Each cart wheel needs a cover over its upper half, to keep leaves and fingers off. That makes 40 a year.

Datums are the axle's centre and the frame's outer face. The wheel is 130 mm across and stands 8 to 62 mm out from the frame. The frame offers the flat side of a beam, 35 to 65 mm above the axle, with edges rounded by 2 mm and an 8.2 mm slot along its middle. At slot height it has two 4.5 mm holes, 55 mm to each side of the axle, open to screws from inside.

A berry-shaped acrylic plate, 5 mm thick and about 120 g, hangs inside the cover's front, with its outer face 78 mm from the frame. Its top is an arc of 92.5 mm radius, centred 13 mm below the axle. The cover should look like the berry's leaves. Someone may press on its outer edge with 100 N.

The leaf edge, the curved shell and 40 pieces a year favour printing in PA12 powder. A mould would have too few pieces to pay for it.

The shell has an inner radius of 93 mm, which takes the plate's arc with 0.5 mm to spare and leaves 15 mm above the wheel. It is 83 mm deep with 3 mm walls. The front is 5 mm thick, cut to leaf points, and the plate is glued behind it.

The shell comes down to the axle's height. If it ended level with the lowest leaf points, 24 mm above the axle, the lowest 24 mm of the wheel's upper half would be bare at both ends, and fingers could reach it.

The press on the outer edge wants to tip the hood about the back wall's lower edge. That wall therefore reaches down to the beam's lower edge, and bears on both sides of the slot. As the beam's edge is rounded, the wall bears down to 13 mm under the screws. Each screw then pulls with 100 x 83 / 13 / 2 = 319 N. Two bosses, 10 mm across and 8 mm deep, have 5 mm holes for M4 inserts, so the screws don't cut into nylon.

The part in build123d (millimetres):

```python
"""Hood. Seen from outside, x runs along the cart and y up from the axle; z = 0 lies on the frame."""

from build123d import *

PROFILE = 30
HALF = PROFILE / 2
RAIL_TOP = 100
CART_H = 130
TYRE_D = 114.4
TYRE_SQUASH = 0.2
AXLE_Z = RAIL_TOP + TYRE_D / 2 - TYRE_SQUASH
DECK = AXLE_Z + CART_H / 2
TOP_Z = DECK - HALF
UPRIGHT = CART_H - 2 * PROFILE
HOOD_R, HOOD_DROP, HOOD_HEM, HOOD_W, HOOD_WALL, LEAF_T = 96, 13, 0, 83, 3, 5  # the hem lies at the axle's height, to keep fingers off the wheel's upper half
HOOD_SCREW, HOOD_HEEL = 55, UPRIGHT / 2  # the back wall reaches down to the top beam's lower edge, and bears on both sides of its slot
LEAF_EDGE = [(0, 42), (24, 25), (18, 53), (51, 25), (50, 42), (86, 24)]  # from the middle outward: across, above the axle
ON = (Align.CENTER, Align.CENTER, Align.MIN)
CUT = Mode.SUBTRACT


def rod(d, z0, z1, mode=Mode.ADD):
    with Locations((0, 0, z0)):
        Cylinder(d / 2, z1 - z0, align=ON, mode=mode)


def slab(x0, x1, y0, y1, z0, z1, mode=Mode.ADD):
    with Locations(((x0 + x1) / 2, (y0 + y1) / 2, z0)):
        Box(x1 - x0, y1 - y0, z1 - z0, align=ON, mode=mode)


edge = [(-x, y) for x, y in LEAF_EDGE[:0:-1]] + LEAF_EDGE
screws = [(s * HOOD_SCREW, TOP_Z - AXLE_Z) for s in (-1, 1)]
with BuildPart() as part:
    with Locations((0, -HOOD_DROP)):
        rod(2 * HOOD_R, 0, HOOD_W)
        fillet(part.edges().filter_by(GeomType.CIRCLE).sort_by(Axis.Z)[-1], 1.5)
        rod(2 * (HOOD_R - HOOD_WALL), HOOD_WALL, HOOD_W - LEAF_T, CUT)
    with BuildSketch():
        with Locations((0, -HOOD_DROP)):
            Circle(HOOD_R - HOOD_WALL)
        with Locations((0, HOOD_HEEL)):
            Rectangle(2 * HOOD_R, HOOD_R, align=(Align.CENTER, Align.MIN), mode=CUT)
    extrude(amount=HOOD_WALL, mode=CUT)
    slab(-HOOD_R, HOOD_R, -2 * HOOD_R, HOOD_HEM, 0, HOOD_W, CUT)
    with BuildSketch(Plane.XY.offset(HOOD_W - LEAF_T)):
        Polygon(*edge[::-1], (edge[0][0], 0), (edge[-1][0], 0), align=None)
    extrude(amount=LEAF_T, mode=CUT)
    with Locations(*screws):
        rod(10, 0, 8)
        rod(5, 0, 8, CUT)

result = part.part
```
